Warm air leaves a wall-hung cooler through a slot in its ribbed front. This part covers the slot and turns the air upwards, away from the inlet lower down. Positions are from the slot's centre.
- The slot is 36 mm high and 222 mm wide.
- Vertical ribs 3.4 mm wide and 4 mm high stand at 9.8 mm pitch across the front. A groove runs through the slot's centre.
- Four 3.5 mm holes in the groove floors, at ±23 mm up and ±98 mm across, take 2.9 mm tapping screws from behind. Nothing may come off from outside.
- No opening may admit a 12.5 mm ball.
- Air must not escape downwards along the grooves.
- It may stand up to 36 mm out from the groove floors.
- Room air from −5 to 55 °C.
- 2,000 a year. Any mould must open straight, without side pulls.

Air has to leave upwards only, through a mouth that keeps a 12.5 mm ball out. I make the cowl as one ABS V0 moulding, a shallow box of 240 x 72 x 22 mm with 2.5 mm walls and its top side open.

The lower wall is notched over the ribs. The teeth left between the notches fill the grooves, which would otherwise lead warm air down to the inlet. Each notch is 4.4 mm wide for a 3.4 mm rib.

Bars 1.7 mm thick hang 11 mm down from the roof, one over each of the 23 grooves between the end walls. The gaps between them, and from their tips to the groove floors, stay under 9 mm. The bars stop short of the ribs, so the air also passes beneath them. Three full-depth vanes prop the wide roof.

Four posts stand in the grooves and take the screws from behind. Bars, vanes, posts and teeth all point the same way, and the mouth slopes by 2 mm, so the mould halves shut on each other there without a side pull.

The part in CadQuery (millimetres):

```python
"""Cowl. Covers the room air's outlet, and is open towards +x, which is up.

The origin lies on the groove floors, 2 mm above the slot's centre.
"""

import cadquery as cq

WALL = 2.5
RIB_H = 4
RIB_W = 3.4
RIB_PITCH = 9.8
RIBS = 26
COWL_L = 72
COWL_W = 240
COWL_H = 22
COWL_SIDE = ((-COWL_L / 2, 0), (COWL_L / 2, 0), (COWL_L / 2 - 2, COWL_H), (4 - COWL_L / 2, COWL_H))
COWL_POSTS = [(x, n * RIB_PITCH) for x in (-25, 21) for n in (-10, 10)]
VANES, VANE_PITCH, VANE_L, VANE_T = 3, 5 * RIB_PITCH, 52, 1.7
BEAD_W, BEAD_H = 3, 0.8  # on three sides of the cowl's roof
GRILLE_X, GRILLE_L, GRILLE_H = 20, 12, 11
PILOT = 2.3
BOSS = 6


def closed_side(edge):
    return edge.Center().z > 1 and edge.Center().x < COWL_L / 4


hollow = (
    cq.Workplane("XY")
    .rect(2 * COWL_L, COWL_W - 2 * WALL)
    .extrude(COWL_H - WALL, taper=2)
    .intersect(
        cq.Workplane("XZ", origin=(WALL, 0, 0)).polyline(COWL_SIDE).close().extrude(COWL_W, both=True)
    )
    .edges()
    .filter(closed_side)
    .fillet(0.8)
)
cowl = (
    cq.Workplane("XY")
    .rect(2 * COWL_L, COWL_W)
    .extrude(COWL_H, taper=2)
    .intersect(cq.Workplane("XZ").polyline(COWL_SIDE).close().extrude(COWL_W, both=True))
    .edges()
    .filter(closed_side)
    .fillet(2)
    .cut(hollow)
)

# bead along the mouth and the ends
long, wide = COWL_L - 8, COWL_W - 6
bead = (
    cq.Workplane("XY", origin=(1.8, 0, COWL_H))
    .polyline(
        [
            (-long / 2, -wide / 2),
            (long / 2, -wide / 2),
            (long / 2, wide / 2),
            (-long / 2, wide / 2),
            (-long / 2, wide / 2 - BEAD_W),
            (long / 2 - BEAD_W, wide / 2 - BEAD_W),
            (long / 2 - BEAD_W, BEAD_W - wide / 2),
            (-long / 2, BEAD_W - wide / 2),
        ]
    )
    .close()
    .extrude(BEAD_H, taper=10)
)
cowl = cowl.union(bead)

# teeth close the grooves
grooves = cq.Sketch().rarray(RIB_PITCH, 1, RIBS - 2, 1).trapezoid(RIB_W + 1, RIB_H + 0.2, 87)
cowl = cowl.cut(
    cq.Workplane("YZ", origin=(0, 0, (RIB_H + 0.2) / 2)).placeSketch(grooves).extrude(-COWL_L)
)

# bars keep things out of the mouth
bars = (
    cq.Workplane("XY", origin=(GRILLE_X, 0, COWL_H - WALL))
    .rarray(1, RIB_PITCH, 1, RIBS - 3)
    .rect(GRILLE_L, VANE_T)
    .extrude(-GRILLE_H, taper=0.6)
)
cowl = cowl.union(bars)

post = cq.Solid.makeCone(BOSS / 2 - 0.1, BOSS / 2 + 0.2, COWL_H - WALL)
pilot = cq.Solid.makeCone(PILOT / 2 + 0.05, PILOT / 2 - 0.13, COWL_H - WALL - 1)
posts = cq.Workplane("XY").pushPoints(COWL_POSTS)
cowl = cowl.union(posts.eachpoint(lambda loc: post.moved(loc)))
cowl = cowl.cut(posts.eachpoint(lambda loc: pilot.moved(loc)))

# vanes prop the roof
vanes = (
    cq.Workplane("XY", origin=(0, 0, COWL_H - WALL))
    .rarray(1, VANE_PITCH, 1, VANES)
    .rect(VANE_L, VANE_T)
    .extrude(WALL - COWL_H, taper=0.6)
)
cowl = cowl.union(vanes)

result = cowl
```
